Above the heel, the hard cup of a brace's shoe would rub the tendon. This piece lies between them. Datum on the foot bed under the ankle; x forward, z up.
- The cup's inside is a half round of 36.6 mm radius behind the heel, centred about x = -8 mm at z = 36 mm. From there up, its back leans rearward by 15°.
- The cup's rim stands at about z = 65 mm behind, and dips beside the ankle to 41 mm on the outer side and 33 mm on the inner.
- The ankle bones, about x = -3 mm and z = 65 mm, must stay free.
- Leave at least 55 mm between the sides for the heel.
- It touches a sock or skin all day, and is wiped with disinfectant.
- 120 a year.

A soft strip bent round the heel does this, so it is cut flat from 6 mm fabric-faced foam and needs no mould. Its outer radius is the cup's 36.6 mm, which leaves 61 mm between the sides.

The strip is about 122 mm long along its middle: a half turn with an 8 mm straight at each end. It leans back 15° with the cup, so it lies flat against the wall.

Its height follows the job. At the back it is 44 mm high and reaches about z = 86 mm, some 20 mm over the hard rim, where the tendon would meet the edge. Toward the tips it falls to 20 mm and drops forward, so it passes behind and below the ankle bones.

The part in CadQuery (millimetres):

```python
"""Heel collar, drawn upright about the axis of its half turn; x forward, z up.
In the shoe this origin lies at x = -7.5, z = 36 from the datum on the foot bed, and the collar is tilted back 15 degrees about it."""

import math
import cadquery as cq

CUP_WALL = 2.4
CUP = [(-1, -55, 42), (10, -55, 42), (23, -49.5, 40.5), (36, -47.5, 39), (56, -52.5, 39), (80, -59, 39)]  # height, rear, half width
LINER_T = 6
LINER_FLAT = 8
LINER = [(0, -12, 8), (22, -3, 36), (42, 12, 60), (61, 18, 62)]  # along it to the middle, lower and upper edge

radius = CUP[3][2] - CUP_WALL - LINER_T / 2
length = 2 * LINER_FLAT + math.pi * radius


def at(s, left=0, z=0):
    """The point s along the middle line of the strip, moved left (inwards) and up."""
    turn = min(max((s - LINER_FLAT) / radius, 0), math.pi)
    x = max(LINER_FLAT - s, s - (length - LINER_FLAT), 0)
    angle = math.pi / 2 + turn
    return cq.Vector(x + (radius - left) * math.cos(angle), (radius - left) * math.sin(angle), z)


def trim(thick, edges, pitch=4.5):
    """What stays of the strip if edges(s) gives its lower and upper edge."""
    count, frames = round(length / pitch), []
    for k in range(count + 1):
        s = (length + 1) * k / count - 0.5
        low, high = edges(s)
        corners = [(-thick, low), (thick, low), (thick, high), (-thick, high)]
        frames.append(cq.Wire.makePolygon([at(s, left, z) for left, z in corners], close=True))
    return cq.Solid.makeLoft(frames)


def faired(rows, x):
    """The other columns at x, on curves through the rows that never overshoot them."""
    x = min(max(x, rows[0][0]), rows[-1][0])
    k = min(sum(row[0] <= x for row in rows), len(rows) - 1) - 1
    span = rows[k + 1][0] - rows[k][0]
    t, out = (x - rows[k][0]) / span, []
    for column in range(1, len(rows[0])):
        rates = [(b[column] - a[column]) / (b[0] - a[0]) for a, b in zip(rows, rows[1:])]
        slopes = [rates[0], *(2 * p * q / (p + q) if p * q > 0 else 0 for p, q in zip(rates, rates[1:])), rates[-1]]
        out.append((1 - t) ** 2 * ((1 + 2 * t) * rows[k][column] + t * span * slopes[k]) + t * t * ((3 - 2 * t) * rows[k + 1][column] + (t - 1) * span * slopes[k + 1]))
    return out


outer, inner = radius + LINER_T / 2, radius - LINER_T / 2
collar = (
    cq.Workplane("XY")
    .moveTo(LINER_FLAT, outer)
    .lineTo(0, outer)
    .threePointArc((-outer, 0), (0, -outer))
    .lineTo(LINER_FLAT, -outer)
    .lineTo(LINER_FLAT, -inner)
    .lineTo(0, -inner)
    .threePointArc((-inner, 0), (0, inner))
    .lineTo(LINER_FLAT, inner)
    .close()
    .extrude(100, both=True)
    .intersect(cq.Workplane(obj=trim(LINER_T, lambda s: faired(LINER, min(s, length - s)))))
)

result = collar
```
